A toy truck's cab has an open windscreen and two open side windows. Close them from inside so that they look like dark glass and a finger can't push through.

Datum: x from the centre line, y rearward, z up from the floor under the front axle. The cab's inner side faces stand at x ±31.3 at z 122 and lean in by 1 degree. The windscreen's inner face lies 2 mm inside the plane through (y −47, z 110) and (y −17, z 146). Its opening spans x ±25, z 124 to 143 on the outer face; it is cut square to the slope, so on the inner face it spans z 122.7 to 141.7. The side openings have corners (y, z) at (−28, 126), (−2, 126), (−2, 142) and (−15, 142).

The top plate's underside is at z 144. Four 2.6 mm screws pass up through it at (±18, 36) and (±21, −7.5) to hold the roof. Two screw heads at (±19, 20) come down to z 144.2, and six leads rise between them. One set per truck, 100,000 a year.

Three loose panes would need three fixings. One injection-moulded piece does the job: windscreen and side panes joined by a top, which lies against the plate and is clamped by the four roof screws. It costs no screw of its own.

Black ABS looks like tinted glass and hides the wiring. The walls are 1.6 mm thick and follow the cab's inside, with 0.15 mm of clearance at the sides, and the panes overlap the openings all round. A finger pushes them inward, away from the cab, so they have to be stiff enough by themselves.

The panes end at z 122.3, below every sill, though only 0.4 mm below the windscreen's, and the side panes run back to y 2, which is 4 mm past the openings. Behind that they would cover nothing, so the lower edge sweeps up to a shallow rim. The top goes on to y 42 to take the rear screws. A window in it, x ±23 and y 12 to 27, clears the two screw heads and the leads.

The part in build123d (millimetres):

```python
"""Windows."""

import math
from build123d import *

WALL = 2
DRAFT = 1
CLEAR_D = 3
SEAM_Z = 72
GLASS_HALF, GLASS_FOOT, GLASS_REAR, CAB_TOP = 33.5, 110, 52, 146
SCREEN = [(-47, GLASS_FOOT), (-17, CAB_TOP)]
ROOF_SCREWS = [(s * x, y) for x, y in ((18, 36), (21, -7.5)) for s in (-1, 1)]
PANE_WALL, PANE_FOOT, PANE_REAR = 1.6, 122, 42


def slope(degrees):
    return math.tan(math.radians(degrees))


CUT, KEEP = Mode.SUBTRACT, Mode.INTERSECT


def outline(*corners, inset=0):
    """A face through corners (x, y) or (x, y, radius), its edges moved inward by inset."""
    points, radii = [Vector(*c[:2]) for c in corners], [c[2] if len(c) > 2 else 0 for c in corners]
    if sum(a.cross(b).Z for a, b in zip(points, points[1:] + points[:1])) < 0:
        points, radii = points[::-1], radii[::-1]
    runs = []
    for k, (point, radius) in enumerate(zip(points, radii)):
        come, go = (point - points[k - 1]).normalized(), (points[(k + 1) % len(points)] - point).normalized()
        turn = math.atan2(come.cross(go).Z, come.dot(go))
        inward = Vector(0, 0, 1).cross(come + go).normalized()
        point += inward * (inset / math.cos(turn / 2))
        radius = max(radius - math.copysign(1, turn) * inset, 0) if radius else 0
        leg, rise = radius * abs(math.tan(turn / 2)), radius * (1 / math.cos(turn / 2) - 1)
        runs.append([point - come * leg, point + inward * math.copysign(rise, turn), point + go * leg] if radius else [point])
    edges = []
    for run, following in zip(runs, runs[1:] + runs[:1]):
        if len(run) > 1:
            edges.append(Edge.make_three_point_arc(*run))
        if (run[-1] - following[0]).length > 1e-6:
            edges.append(Edge.make_line(run[-1], following[0]))
    return Face(Wire(edges))


def pad(x0, x1, y0, y1, radius=0, inset=0):
    return outline((x0, y0, radius), (x1, y0, radius), (x1, y1, radius), (x0, y1, radius), inset=inset)


def draw(face, z0, z1, mode=Mode.ADD, draft=DRAFT, on=Plane.XY):
    """Extrudes the face from level z0 to z1, narrowing by the draft."""
    with BuildPart(mode=Mode.PRIVATE) as feature:
        extrude(face, abs(z1 - z0), taper=draft)
    add(on.offset(z0).location * (feature.part if z1 > z0 else feature.part.mirror(Plane.XY)), mode=mode)


def across(face, x0, x1, mode=Mode.ADD, draft=0):
    """Extrudes a side profile (y, z) from x0 to x1."""
    draw(face, x0, x1, mode, draft, Plane.YZ)


def peg(x, y, d, z0, z1, mode=Mode.ADD, draft=0, on=Plane.XY):
    """A round feature, d across at level z0, that widens by the draft toward z1."""
    base = Plane(on.from_local_coords((x, y, z0)), x_dir=on.x_dir, z_dir=on.z_dir * math.copysign(1, z1 - z0))
    height = abs(z1 - z0)
    add(Solid.make_cone(d / 2, d / 2 + height * slope(draft), height, base) if draft else Solid.make_cylinder(d / 2, height, base), mode=mode)


def glass_form(inset, foot=GLASS_FOOT):
    """The glasshouse under its top plate."""
    with BuildPart(mode=Mode.PRIVATE) as form:
        draw(pad(-GLASS_HALF, GLASS_HALF, SCREEN[0][0] - 5, GLASS_REAR, inset=inset), GLASS_FOOT, CAB_TOP - inset, draft=DRAFT)
        across(outline(screen_point(100), screen_point(170), (GLASS_REAR + 9, 170), (GLASS_REAR + 9, 100), inset=inset), -50, 50, KEEP)
        split(bisect_by=Plane.XY.offset(foot))
    return form.part


def screen_point(z, depth=0):
    """The point (y, z) that lies depth under the windscreen's slope at height z."""
    (y0, z0), (y1, z1) = SCREEN
    length = math.hypot(y1 - y0, z1 - z0)
    return y0 + (z - z0) * (y1 - y0) / (z1 - z0) + depth * (z1 - z0) / length, z - depth * (y1 - y0) / length


def windows_trim():
    """What is left open under and behind the panes."""
    return outline(
        (-70, SEAM_Z), (-70, PANE_FOOT + 0.3), (2, PANE_FOOT + 0.3), (9, CAB_TOP - 7), (PANE_REAR, CAB_TOP - 6), (PANE_REAR + 0.3, CAB_TOP - WALL),
        (70, CAB_TOP - WALL), (70, SEAM_Z),
    )


with BuildPart() as windows:
    add(glass_form(WALL + 0.15, PANE_FOOT).moved(Location((0, 0, 0.15))))
    add(glass_form(WALL + 0.15 + PANE_WALL).moved(Location((0, 0, 0.15))), mode=CUT)
    across(windows_trim(), -50, 50, CUT)
    draw(pad(-23, 23, 12, 27, 3), CAB_TOP, CAB_TOP - 5, CUT, 0)
    for x, y in ROOF_SCREWS:
        peg(x, y, CLEAR_D, CAB_TOP - 5, CAB_TOP, CUT)

result = windows.part
```
